Thumb sticks on a controller tilt in an opening through which dirt and fingertips could reach the mechanism. A cover that moves with the stick shall close it.

Datum: the stick's pivot, z along the upright lever; mm.
- Lever: 3 across and knurled from z 7.5 up; thicker below that. A thumb piece follows on it from z 10.7.
- Tilt: 25° each way on two axes.
- Opening: a rounded square 17 wide, with corners of 5.8 radius, closed at full tilt of either axis. Behind it the case is hollowed to a sphere of 11.55 radius about the pivot.
- Mechanism: its cage has corners at (±6.3, ±6.3, 4) and doesn't tilt. Nor do its two potentiometers, on the cage's +x and -y sides: each is 9.4 wide, stands out to 8.3 from the axis and ends at z 1.5.
- It is in view and should look smooth.
- 120,000 a year.

Only a sphere about the pivot keeps the same gap at every tilt, so the skirt is a dome of 11.2 mm radius, 0.35 mm inside the case's hollow. It is moulded in ABS from a polished cavity, parted at the rim.

The wall is 0.7 mm. The cage's corners lie sqrt(6.3² + 6.3² + 4²) = 9.8 mm from the pivot, inside the dome's inner radius of 10.5 mm.

The rim is at z 2, 80° from the lever. At 25° of tilt the far side still covers 55°, and the opening's straight edge needs asin(8.5 / 11.55) = 47° at its middle. The two far corners need more: seen from above, a rim at z 2.8 would leave slits up to 0.4 mm wide there. Their worst point is 7.91 mm out along the tilt, where the dome stands 5.94 mm above the pivot. That is 5.94 cos 25° - 7.91 sin 25° = 2.04 mm up the lever, so a rim at z 2 just closes them. With both axes at full tilt, this rim passes the potentiometers' edges where they lie up to 10.35 mm from the pivot. A 1 mm wall would strike them; the inner radius of 10.5 mm clears them by 0.15 mm. With both axes at full tilt together, the far corner opens by about 2 mm; I accept that.

A hub with a 3 mm bore goes down to z 7.5, where the lever's thick part stops it. The knurl bites into the bore, so no screw or glue is needed. The top is cut flat at z 10.7 as a seat for the thumb piece. The hub widens toward the dome, because beside a straight one this flat would thin the wall to 0.5 mm.

The part in CadQuery (millimetres):

```python
"""Stick skirt. About the gimbal's pivot."""

import cadquery as cq

WALL = 0.7
SKIRT_RADIUS = 11.2
SKIRT_RIM = 2
LEVER_D = 3

# hub, widest under the flat seat
hub = (
    cq.Workplane("XZ")
    .polyline([(0, 7.5), (2.6, 7.5), (3.3, SKIRT_RADIUS - 0.6), (0, SKIRT_RADIUS - 0.6)])
    .close()
    .revolve(360, (0, 0, 0), (0, 1, 0))
)

envelope = (
    cq.Workplane("XY", origin=(0, 0, SKIRT_RIM))
    .circle(12)
    .circle(LEVER_D / 2)
    .extrude(10.7 - SKIRT_RIM)
)

skirt = (
    cq.Workplane("XY")
    .sphere(SKIRT_RADIUS)
    .cut(cq.Workplane("XY").sphere(SKIRT_RADIUS - WALL))
    .union(hub)
    .intersect(envelope)
)

result = skirt
```
